The silencer of a small aircraft engine runs along the outside of the fuselage. A silicone sleeve holds its front end; this part holds the rear.

Datum: the silencer's axis, 4 mm ahead of its rear edge.
- Silencer: stainless tube, 35 mm across, 1 mm wall. Its axis is 7.7 degrees off the fuselage's lengthwise direction.
- Silencer and tail pipe weigh 0.36 kg.
- On the fuselage is a rubber mount with an M4 stud pointing sideways. It is 56 mm above the datum and 14 mm forward; its outer face is 5 mm nearer the fuselage than the axis.
- 7 g lengthwise at launch, engine vibration, exhaust heat, rain.
- The silencer must come off the mount for service.
- 40 a year.

Heat and rain call for stainless steel, and 304 welds to the silencer. One laser-cut blank of 3 mm sheet with a single bend joins a crosswise ring to a sideways stud, with no second piece.

The ring stands square to the fuselage while the tube is tilted, so its hole is 36 mm for a 35 mm tube. It is 46 mm outside and is welded on. Through 3 mm of sheet the tilted tube needs 35 / cos 7.7° + 3 × tan 7.7° = 35.72 mm, so a 35.7 mm hole would be 0.02 mm too tight, with nothing left for tolerances. At 36 mm, 0.28 mm is left for those of the laser and the tube.

A tapering arm rises to the mount. At launch the silencer pulls with 0.36 × 9.81 × 7 = 25 N. At the tab's lower edge, 47 mm up, the arm is about 11 mm wide. That gives 1,160 N·mm over 16.5 mm³, or 70 MPa, even if the sleeve takes nothing.

The 18 mm wide tab is bent forward at an inside radius of 3 mm, equal to the sheet. Its 4.5 mm hole takes the stud, so one nut takes the silencer off the mount.

CAD program (build123d, mm):

```python
"""Exhaust hanger. The origin is the datum; the part is drawn with x toward the fuselage (the pod), y up and z forward. The places that it is worked out from are in the aircraft's axes: x to the left, y aft and z up."""

import math
from functools import cache
from types import SimpleNamespace as Sizes
from build123d import *

CUT, KEEP = Mode.SUBTRACT, Mode.INTERSECT
X, Y, Z, HERE = Vector(1, 0, 0), Vector(0, 1, 0), Vector(0, 0, 1), Location()
CLEAR = {2.2: 2.4, 2.9: 3.2, 3: 3.4, 4: 4.5, 5: 5.5, 6: 6.6}  # clearance holes
POD = [
    (76, 43, 72, 158, 115, 2, 2, 0, 0),
    (130, 57, 54, 208, 123, 2.2, 2.2, 0.01, 0),
    (200, 71, 38, 261, 142, 2.5, 2.6, 0.03, 0),
    (292, 82, 28, 311, 168, 3.2, 3, 0.06, 18),
    (400, 87, 22, 350, 180, 3.9, 3.2, 0.06, 21),
    (520, 88, 14, 367, 188, 4.3, 3.4, 0.06, 20),
    (620, 88, 8, 365, 188, 4.3, 3.4, 0.06, 16),
    (740, 88, 2, 360, 184, 4.2, 3.4, 0.06, 8),
    (850, 84, 0, 353, 182, 3.7, 3.2, 0.06, 0),
    (965, 68, 44, 340, 215, 3, 2.6, 0.06, 0),
    (1010, 51, 140, 329, 258, 2.3, 2.2, 0.02, 0),
    (1048, 36, 230, 320, 280, 2, 2, 0, 0),
    (1066, 30, 255, 315, 285, 2, 2, 0, 0),
    (1079, 30, 255, 315, 285, 2, 2, 0, 0),
]
NOSE_Y = POD[0][0]
COWL_Y = 292
POD_END = POD[-1][0]
TROUGH_HALF = 42
SWELL = Sizes(rows=[(NOSE_Y, 0), (215, 0), (262, 12), (COWL_Y, 12), (400, 8), (520, 3), (620, 0), (POD_END, 0)], under=38, up=40, down=90)
SOFT_MOUNT = Sizes(d=15, high=15, thread=4, stud=10)
EXHAUST_FROM = Vector(-82, 288, 209)
EXHAUST_TO = Vector(-108, 600, 176)
SILENCER = Sizes(start=158, long=164, d=35, wall=1, spigot=34, cap=6, plug=8, baffle=80)
HANGER = Sizes(y=603, thick=3, ring=46, mount_y=589, mount_z=232, tab=18)


def frame(origin, z=Z, x=None):
    return Location(Plane(origin=origin, z_dir=z) if x is None else Plane(origin=origin, x_dir=x, z_dir=z))


def point(place, x=0, y=0, z=0):
    return (place * Pos(x, y, z)).position


def way(place, axis):
    return point(place, *axis) - place.position


def round_(place, d, z0, z1, mode=Mode.ADD):
    """A boss, or with CUT a hole, along the z of that place."""
    with Locations(place * Pos(0, 0, (z0 + z1) / 2)):
        Cylinder(d / 2, abs(z1 - z0), mode=mode)


def prism(place, sketch, z0, z1, mode=Mode.ADD):
    extrude(place * Pos(0, 0, z0) * sketch, amount=z1 - z0, dir=way(place, Z), mode=mode)


def smooth(rows, at):
    """The row at that place, on curves that pass through the given rows and never overshoot them."""
    k = min(max(sum(row[0] <= at for row in rows) - 1, 0), len(rows) - 2)
    rates = lambda i: [(b - a) / (rows[i + 1][0] - rows[i][0]) for a, b in zip(rows[i][1:], rows[i + 1][1:])]
    slopes = lambda i: [2 * p * q / (p + q) if p * q > 0 else 0 for p, q in zip(rates(max(i - 1, 0)), rates(min(i, len(rows) - 2)))]
    h = rows[k + 1][0] - rows[k][0]
    t = (at - rows[k][0]) / h
    return [(1 + 2 * t) * (1 - t) ** 2 * a + t * (1 - t) ** 2 * h * p + t * t * (3 - 2 * t) * b + t * t * (t - 1) * h * q for a, b, p, q in zip(rows[k][1:], rows[k + 1][1:], slopes(k), slopes(k + 1))]


def front_view(y):
    """Sketch in x and z; its own z points forward."""
    return frame((0, y, 0), -Y, X)


pod_row = cache(lambda y: smooth(POD, y))
swell = cache(lambda y: smooth(SWELL.rows, y)[0])


def hump(off):
    """1 in the middle, and nothing from -1 and 1 outward."""
    return max(1 - off * off, 0) ** 3


def exhaust_at(y):
    return EXHAUST_FROM + (EXHAUST_TO - EXHAUST_FROM) * ((y - EXHAUST_FROM.Y) / (EXHAUST_TO.Y - EXHAUST_FROM.Y))


def pod_point(y, angle):
    """The skin at y, so many degrees from the top toward the left side."""
    half, belly, top, mid, full_top, full_belly, draft, trough = pod_row(y)
    c, s = math.cos(math.radians(angle)), math.sin(math.radians(angle))
    power, high = (full_top, top - mid) if c > 0 else (full_belly, mid - belly)
    r = (abs(c) ** power + abs(s) ** power) ** (-1 / power)
    x = half * r * s
    z = mid + (high - draft * abs(x)) * r * c
    if x < 0:
        off = z - exhaust_at(y).Z
        x += trough * hump(off / TROUGH_HALF) - swell(y) * hump((off + SWELL.under) / (SWELL.up if off > -SWELL.under else SWELL.down))
    return Vector(x, y, z)


def pod_normal(y, angle):
    return (pod_point(y, angle + 0.01) - pod_point(y, angle - 0.01)).cross(pod_point(y + 0.1, angle) - pod_point(y - 0.1, angle)).normalized()


def pod_under(y, angle, depth):
    """The point of the same section that lies that deep under the skin."""
    n = pod_normal(y, angle)
    return pod_point(y, angle) - Vector(n.X, 0, n.Z) * (depth / (1 - n.Y**2))


def pod_angle(y, reached, depth=0, side=1):
    """The first angle from the top at which the point that deep under the skin has reached a place."""
    low, high = 0, 180
    for _ in range(30):
        angle = (low + high) / 2
        low, high = (low, angle) if reached(pod_under(y, side * angle, depth)) else (angle, high)
    return side * angle


def pod_half_width(y, z, depth=0, side=1):
    return abs(pod_under(y, pod_angle(y, lambda p: p.Z <= z, depth, side), depth).X)


HANGER_X = -pod_half_width(HANGER.mount_y, HANGER.mount_z, side=-1)


def along_x(p):
    return frame((0, p.Y, p.Z), X, Y)


HANGER_AT = front_view(HANGER.y) * Pos(exhaust_at(HANGER.y).X, exhaust_at(HANGER.y).Z)
HANGER_TAB = Sizes(x=HANGER_X - SOFT_MOUNT.high - HANGER_AT.position.X, y=HANGER.mount_z - HANGER_AT.position.Z, z=HANGER.y - HANGER.mount_y)  # its hole, on the face toward the pod


def hanger_flat():
    """The ring and its arm, up to where the tab's bend starts."""
    edge = HANGER_TAB.x - 2 * HANGER.thick
    with BuildSketch() as sketch:
        Circle(HANGER.ring / 2)
        Polygon((edge - 16, 0), (edge, 0), (edge, HANGER_TAB.y + HANGER.tab / 2), (edge - 9, HANGER_TAB.y + HANGER.tab / 2), align=None)
        Circle(SILENCER.d / 2 + 0.5, mode=CUT)  # the tilted tube needs 35.72 across
    return sketch.sketch


t, tab = HANGER.thick, HANGER_TAB
with BuildPart() as part:
    prism(HERE, hanger_flat(), -t / 2, t / 2)
    with BuildSketch(Plane.XZ.offset(-tab.y)):
        with Locations((tab.x - 2 * t, 1.5 * t)):
            Circle(2 * t)
            Circle(t, mode=CUT)
            Rectangle(2 * t, 2 * t, align=(Align.MIN, Align.MAX), mode=KEEP)
        with Locations((tab.x, 1.5 * t)):
            Rectangle(t, tab.z + HANGER.tab / 2 - 1.5 * t, align=(Align.MAX, Align.MIN))
    extrude(amount=HANGER.tab / 2, both=True)
    round_(along_x(Vector(0, tab.y, tab.z)), CLEAR[4], tab.x - t, tab.x, CUT)

result = part.part
```
